On the right end of a toy robot's crankshaft, one piece must swing a leg lever and work an arm link, both with a throw of 3 mm; seen from outside, the shaft turns clockwise at 60 rpm, and the link's throw stands 75 degrees behind the lever's. Outward from the face of the shaft's bush, the 4 mm shaft has a flat 1 mm deep from 0.2 to 8.4 mm, the arm link (eye 13.7 mm) lies from 6.9 to 9.3, and the leg lever from 9.9 to 12.9; the lever has a slot 5.4 mm wide in a recess whose floor is at 11.9, with room for a 7 mm washer-head screw, 2.6 by 6. A clutch limits the shaft to 0.07 N m, parts are greased, and 100,000 are made a year.

Two throws at different angles on one short shaft end suggest an eccentric with a pin standing on it. The eccentric is 13.5 mm across and fills the link's eye. The pin is 5.2 mm and runs in the lever's slot. A flange inside and the lever outside keep the link in place.

The pin ends at 12.1 mm, so the screw's washer seats there, 0.2 mm clear of the recess's floor. At the clutch's limit the pin carries 70 / 3 = 23 N in mid-swing, and more toward the ends, where the force has less leverage on the shaft. If the leg is blocked 10 degrees of crank before an end, it is 70 / (3 × sin 10°) = 134 N. With 1.3 mm from the eccentric's face to the middle of the slot's wall, and a section modulus of 13.4 mm³, that bends the pin at 134 × 1.3 / 13.4 = 13 MPa, which nylon bears.

Torque enters through a D-shaped bore, pressed on. On the flat it makes 70 / (8.2 × 1.73² / 3) = 9 MPa, which suits nylon. I turn the flat toward the pin. That leaves 1 mm of wall between shaft and screw hole, where a round bore would leave next to nothing. The bore stops on the shoulder of the shaft's flat, 0.2 mm from the bush. A pocket in the thick side of the eccentric evens out the wall for moulding.

CAD program (CadQuery, mm):

```python
"""Right crank. x = 0 is the robot's middle and outward is -x; the face of the shaft's bush lies at x = -15.1.
It is built as the left crank, outward along +x, and then mirrored."""

import math
import cadquery as cq

RIB_DRAFT = 0.5
PLAY = 0.2  # between mouldings
GRIP = 0.06  # interference of a press fit in plastic
LEG_X = 26.5
THROW = 3
PILOT = 2.1
BOSS_D = 5.2
LEVER_T = 3
LEVER_TIP_T = 2
ARM_LINK_X = 22
CRANK_FLANGE = ARM_LINK_X - 1.4
ECCENTRIC_D, ECCENTRIC_LAG, CRANK_PIN_D = 13.5, 75, BOSS_D
CRANK_PIN_END = LEG_X - LEVER_T / 2 + LEVER_TIP_T + PLAY
BUSH_L = 4
BUSH_X = 11.1
END_PLAY = 0.2  # of the crankshaft, each way, between cranks and bushes
SHAFT_D = 4
SHAFT_L = 47
FLAT_X, FLAT_DEEP = BUSH_X + BUSH_L + END_PLAY, 1  # each crank stops on the shoulder of its flat


def post(at, d0, d1, diameter, draft=RIB_DRAFT):
    """A round post or core pin of that diameter at d0, narrowing toward d1."""
    tip = diameter / 2 - abs(d1 - d0) * math.tan(math.radians(draft))
    return turned([(0, d0), (diameter / 2, d0), (tip, d1), (0, d1)], at)


def turned(profile, at=(0, 0)):
    """A body of revolution along x from corners (radius, place along the axis); at is its y and z."""
    return (
        cq.Workplane("XY")
        .polyline([(x, radius) for radius, x in profile])
        .close()
        .revolve(360, (0, 0, 0), (1, 0, 0))
        .translate((0, *at))
    )


def polar(radius, angle, centre=(0, 0)):
    return centre[0] + radius * math.cos(math.radians(angle)), centre[1] + radius * math.sin(math.radians(angle))


def pilot(at, tip, floor, diameter=PILOT):
    """A cored hole with a lead-in."""
    way, narrow = math.copysign(1, floor - tip), diameter / 2 - abs(floor - tip) * math.tan(math.radians(0.5))
    return turned(
        [(0, tip - way * 0.2), (diameter / 2 + 0.5, tip - way * 0.2), (diameter / 2, tip + way * 0.3), (narrow, floor), (0, floor)],
        at,
    )


def make_left_crank():
    """An eccentric for the arm link, and on it the pin for the leg lever. The flat of its D-shaped bore faces that pin."""
    centre, face, r, floor = polar(THROW, -ECCENTRIC_LAG), LEG_X - LEVER_T / 2 - 0.3, ECCENTRIC_D / 2, SHAFT_L / 2 + PLAY
    flat = SHAFT_D / 2 - FLAT_DEEP - GRIP / 2
    key = (
        cq.Workplane("XY")
        .polyline([(FLAT_X, flat + 0.3), (FLAT_X + 0.3, flat), (floor + 1, flat), (floor + 1, SHAFT_D), (FLAT_X - 1, SHAFT_D), (FLAT_X - 1, flat + 0.3)])
        .close()
        .extrude(SHAFT_D, both=True)
    )
    # a true bore for the shaft, with a lead-in at its open end
    bore_r = (SHAFT_D - GRIP) / 2
    bore = turned(
        [(0, FLAT_X - 0.1), (bore_r + 0.4, FLAT_X - 0.1), (bore_r, FLAT_X + 0.3), (bore_r, floor), (0, floor)]
    ).cut(key)

    eccentric = turned(
        [(0, CRANK_FLANGE), (r + 1.6, CRANK_FLANGE), (r + 1.55, ARM_LINK_X - PLAY), (r, ARM_LINK_X - PLAY), (r, face - 0.3), (r - 0.3, face), (0, face)],
        centre,
    )
    return (
        eccentric
        .union(post((0, 0), CRANK_FLANGE + 0.5, FLAT_X, 9, 1))
        .union(post((THROW, 0), face - 0.5, CRANK_PIN_END, CRANK_PIN_D))
        .cut(post(polar(3.2, -ECCENTRIC_LAG - 30, centre), face + 1, CRANK_FLANGE + 1.5, 4.4, 2))
        .cut(pilot((THROW, 0), CRANK_PIN_END, CRANK_PIN_END - 6.5))
        .cut(bore)
    )


part = make_left_crank()

result = part.mirror("YZ")
```
